- Guides the 32 mm chromed rod of an oil cylinder (31.96 finished) where it leaves the front cover.
- Side load up to 1.2 kN, at up to 33 mm/s over 20 mm strokes, in hydraulic oil at 0 to 60 °C.
- Datum: a ledge in the cover. On the oil side, the seat is 45.00 mm across, and a circlip's face lies 10.1 mm from the ledge.
- On the other side is the housing of a polyurethane rod seal. It is 41.4 mm across at the ledge and tapers to 40 within 2 mm. The seal's space must end where the taper does.
- The seal is renewed from the oil side with hand tools, and this part is used again.
- 600 a year.

Two jobs meet here: carrying the rod and closing the seal's groove.

The body is 44.95 mm across and 10 long, a slip fit that comes out by hand once the circlip is off. A pilot of 39.7, 2 mm long, reaches through the taper to where the housing is 40 mm. That leaves 0.15 mm all round, so the seal can't creep back into its own lead-in.

The bore is 32.00, which gives the finished rod 0.04 mm of play. With 0.5 mm chamfers at both ends, 11 mm of the length carries load: 1,200 / (32 x 11) = 3.4 MPa. Phosphor bronze in oil takes that easily, and it keeps steel off the chrome.

Turning suits it, since every surface is round.

The part in build123d (millimetres):

```python
"""Front bush. z = 0 is the pilot's tip; the cover's ledge is at z = 2, and +z points to the oil side."""

from build123d import *

EDGE = 0.5  # broken edges
LEAD_L = 2
FIT = 0.05  # play of the body in its seat, on the diameter
SEAL_STEP, LAND_GAP = 4, 0.15  # from the bore to the wall of the seal's housing; from that wall to the pilot
BUSH_L = 12
BUSH_D = {18: 30, 32: 45}  # by the rod's diameter
ROD_D = 32


def turned(outline, mode=Mode.ADD):
    """Revolves an outline of (radius, z) about the axis."""
    with BuildSketch(Plane.XZ) as section:
        Polygon(*outline, align=None)
    revolve(section.sketch, Axis.Z, mode=mode)


def ring(bore, d, z, h, mode=Mode.ADD):
    turned([(bore / 2, z), (d / 2, z), (d / 2, z + h), (bore / 2, z + h)], mode)


def rims(piece, *places):
    """The round edges at each (diameter, z)."""
    return [e for e in piece.edges().filter_by(GeomType.CIRCLE) for d, z in places
            if abs(2 * e.radius - d) < 0.001 and abs(e.arc_center.Z - z) < 0.001]


rod = ROD_D

with BuildPart() as bush:
    d = BUSH_D[rod] - FIT
    ring(rod, rod + 2 * (SEAL_STEP - LAND_GAP), 0, LEAD_L)
    ring(rod, d, LEAD_L, BUSH_L - LEAD_L)
    chamfer(rims(bush, (rod, 0), (rod, BUSH_L), (d, LEAD_L)), EDGE)

result = bush.part
```
